With the power off, a load tries to turn an actuator's screw with 0.9 N m, either way round, or 1.1 N m if the grease is very slippery. This spring must hold it, and must cost the motor no more than 0.2 N m while driving.

It works in a fixed steel drum, 30 mm bore, hardened and ground, greased, with a friction of 0.05 to 0.08. The axial room is 16 mm. Inside the drum turn two parts that may act on the spring. A driver fixed to the screw has a hub of 18 mm and a wing that reaches 24° either side of its middle. The wing's flanks are undercut by 10°, so that they press on a tang at its bend and not at its tip. Claws of the gear wheel begin at 53° on both sides, out to 25.8 mm across. When the load turns the screw, the wing moves first; when the motor turns, a claw does.

A coil that presses outward does both jobs: pushed at its end it swells and locks, drawn at its end it shrinks and slips.

I coil it from 1.5 mm spring wire, a little larger than the bore, so that it slips at 0.15 N m when drawn. Its grip grows with the wrap. 7.7 turns are 48.5 rad, which gives 0.15 x (e^(0.08 x 48.5) - 1) = 7 N m, and still 1.6 at a friction of 0.05. At a pitch of 1.85 mm the coil is 15.8 mm long and just fits.

Each end bends inward as a tang, to a radius of about 9.5 mm, and stands midway between wing and claw at about 39°. The tangs lean 15° toward the coil's middle, so a claw meets them with its flank.

The bends, 2.25 mm in radius, are the weak spot: an estimated 690 MPa at 0.9 N m, to be tested.

The model, in FreeCAD:

```python
"""Brake spring. A coil about Z with a tang bent inward at each end, as it sits in the drum."""

import FreeCAD as App
import Part
from FreeCAD import Vector
from math import asin, cos, degrees, radians, sin, tan

WHEEL_HUB_D = 18.6
BRAKE_PLAY = 10  # degrees from wing to tang, and from tang to claw
DRUM_BORE = 30
DOG_WING = 24
SPRING_WIRE = 1.5
SPRING_TURNS = 8
SPRING_PITCH = 1.85
TANG_BEND_R = 2.25
SPRING_R, TANG_TIP_R = (DRUM_BORE - SPRING_WIRE) / 2, WHEEL_HUB_D / 2
TANG_LEAN = 15  # toward the coil's middle, so that a claw meets the tang with its flank wherever the wheel floats
TANG_HALF = degrees(asin(SPRING_WIRE / 2 / TANG_TIP_R))
TANG_AT = DOG_WING + BRAKE_PLAY + TANG_HALF
TANG_LEAD = degrees(asin(TANG_BEND_R / (SPRING_R - TANG_BEND_R)))  # what a tang's bend takes off the coil
TANG_L = TANG_BEND_R / tan(radians(TANG_LEAD)) - TANG_TIP_R
SPRING_WRAP = 360 * SPRING_TURNS - 2 * (TANG_AT + TANG_LEAD)

coil = Part.makeHelix(SPRING_PITCH, SPRING_PITCH * SPRING_WRAP / 360, SPRING_R).Edges[0]
path = [coil]
for end, way in ((0, -1), (1, 1)):
    at = coil.Vertexes[end].Point
    heading = coil.tangentAt(coil.ParameterRange[end]) * way
    inward = Vector(-at.x, -at.y, -way * SPRING_R * tan(radians(TANG_LEAN)))
    inward = (inward - heading * inward.dot(heading)).normalize()  # square to the wire
    center = at + inward * TANG_BEND_R
    middle, last = [
        center + (heading * cos(radians(a)) + inward * sin(radians(a))) * TANG_BEND_R
        for a in ((TANG_LEAD - 90) / 2, TANG_LEAD)
    ]
    tip = last + (inward * cos(radians(TANG_LEAD)) - heading * sin(radians(TANG_LEAD))) * TANG_L
    if way < 0:
        path = [Part.LineSegment(tip, last).toShape(), Part.Arc(last, middle, at).toShape()] + path
    else:
        path += [Part.Arc(at, middle, last).toShape(), Part.LineSegment(last, tip).toShape()]
wire = Part.Wire(path)

first = path[0]
section = Part.Circle(
    first.valueAt(first.FirstParameter), first.tangentAt(first.FirstParameter), SPRING_WIRE / 2
)
spring = wire.makePipeShell([Part.Wire(section.toShape())], True, False)
spring.rotate(Vector(0, 0, 0), Vector(0, 0, 1), TANG_AT + TANG_LEAD)

result = spring
Part.show(result)
```
